One block has to join a stepper, a ball screw's fixed bearings and the upright plate of a plasma table's torch lift. The screw's 10 mm journal runs in two 6000 bearings, 26 mm outside and 8 mm wide each, held from below by a 50 mm square retainer with M3 screws on a 40 mm square. From the lower bearing's underside the screw's end reaches 38 mm up, and a flexible coupling, 20 mm across, fills 27 to 52 mm. Its clamp screws are 6.5 mm off the axis at 31 and 48 mm. The motor shaft is 21 mm long, with a 38.1 mm pilot and M4 screws on a 47.14 mm square. The plate is 29 mm from the axis. A stall gives 1.7 kN along the screw. Forty a year.

The height follows from the shafts: 38 mm to the screw's end, a 2 mm gap and 21 mm of motor shaft make 61 mm. The plate at 29 mm from the axis makes the block 58 mm square.

I mill it from 6061 bar, with the bores cut from both ends. From below comes the 26 mm bearing seat, 16 mm deep. From above come the motor's pilot seat and a 30 mm room for the coupling. The two sides can differ slightly in centre, which the flexible coupling takes up.

Between them stays a 3 mm shoulder with a 21 mm hole. It holds the bearings against an upward thrust: 1.7 kN over its 245 mm² of shear area is 7 N/mm². Two 8 mm holes in the back let a key reach the coupling's screws. Four M5 threads in the front, 12 mm deep, fix the block to the plate.

The model, in build123d:

```python
"""Lift mount."""

from collections import namedtuple
from build123d import *

BACK = (0, 1, 0)
FRONT = (0, -1, 0)
UP = (0, 0, 1)
DOWN = (0, 0, -1)
SIDES = (-1, 1)  # near and far, or front and back
ON, UNDER = (Align.CENTER, Align.CENTER, Align.MIN), (Align.CENTER, Align.CENTER, Align.MAX)
PITCH = {3: 0.5, 4: 0.7, 5: 0.8, 6: 1, 8: 1, 10: 1, 12: 1, 16: 2, 20: 1, 36: 1.5, 40: 1.5}
Holes = namedtuple("Holes", "spots along d depth tapped blind reamed sink", defaults=(False, False, False, 0))


def grid(x, y, z=0):
    return [(i * x / 2, j * y / 2, z) for i in SIDES for j in SIDES]


MOTOR_BOLTS = 47.14
MOTOR_PILOT = 38.1
MOTOR_PILOT_H = 1.6
SCREW_JOURNAL = (10, 26)
BEARING_D = 26
BEARING_W = 8
MOUNT = 58
MOUNT_H = 61
MOUNT_ROOM = 30
MOUNT_NECK = 21
MOUNT_FLOOR = 19
RETAINER_BOLTS = 40
COUPLING_L = 25
COUPLING_SCREW_X = 6.5
COUPLING_SCREW_IN = 4
COUPLING_Z = SCREW_JOURNAL[1] + 1


def facing(spot, along):
    """The place of a hole or screw that enters at spot and runs that way."""
    return Plane(origin=spot, z_dir=-Vector(along)).location


MOUNT_HOLES = [Holes(grid(MOTOR_BOLTS, MOTOR_BOLTS, MOUNT_H), DOWN, 4, 9, tapped=True, blind=True),
               Holes(grid(RETAINER_BOLTS, RETAINER_BOLTS), UP, 3, 6.5, tapped=True, blind=True),
               Holes([(s * 11, -MOUNT / 2, z) for s in SIDES for z in (14, 42)], BACK, 5, 12, tapped=True, blind=True),
               Holes([(COUPLING_SCREW_X, MOUNT / 2, COUPLING_Z + z) for z in (COUPLING_SCREW_IN, COUPLING_L - COUPLING_SCREW_IN)], FRONT, 8, MOUNT / 2)]  # for the coupling's key


def drill(sets):
    for holes in sets:
        with Locations(*[facing(s, holes.along) for s in holes.spots]):
            if holes.sink:
                CounterSinkHole(holes.d / 2, holes.sink / 2, holes.depth + 0.5, 90)
            elif holes.blind:
                Cylinder(holes.d / 2, holes.depth, align=UNDER, mode=Mode.SUBTRACT)
                Cylinder((holes.d - PITCH[holes.d]) / 2, holes.depth + 2 * PITCH[holes.d], align=UNDER, mode=Mode.SUBTRACT)
            else:
                Cylinder(holes.d / 2, holes.depth + 0.5, align=UNDER, mode=Mode.SUBTRACT)


def revolved(*outline):
    with BuildPart() as piece:
        with BuildSketch(Plane.XZ):
            with BuildLine():
                Polyline(*outline, close=True)
            make_face()
        revolve(axis=Axis.Z)
    return piece.part


with BuildPart() as mount:
    Box(MOUNT, MOUNT, MOUNT_H, align=ON)
    with Locations((0, 0, MOUNT_H)):
        CounterBoreHole(MOUNT_ROOM / 2, MOTOR_PILOT / 2 + 0.05, MOTOR_PILOT_H + 0.4, MOUNT_H - MOUNT_FLOOR)  # NEMA 23 pilot, room for the coupling
    with Locations(facing((0, 0, 0), UP)):
        CounterBoreHole(MOUNT_NECK / 2, BEARING_D / 2, 2 * BEARING_W, MOUNT_H)  # seat of two bearings 6000, H7
    add(revolved((0, 0), (BEARING_D / 2 + 0.5, 0), (BEARING_D / 2, 0.5), (0, 0.5)), mode=Mode.SUBTRACT)
    drill(MOUNT_HOLES)

result = mount.part
```
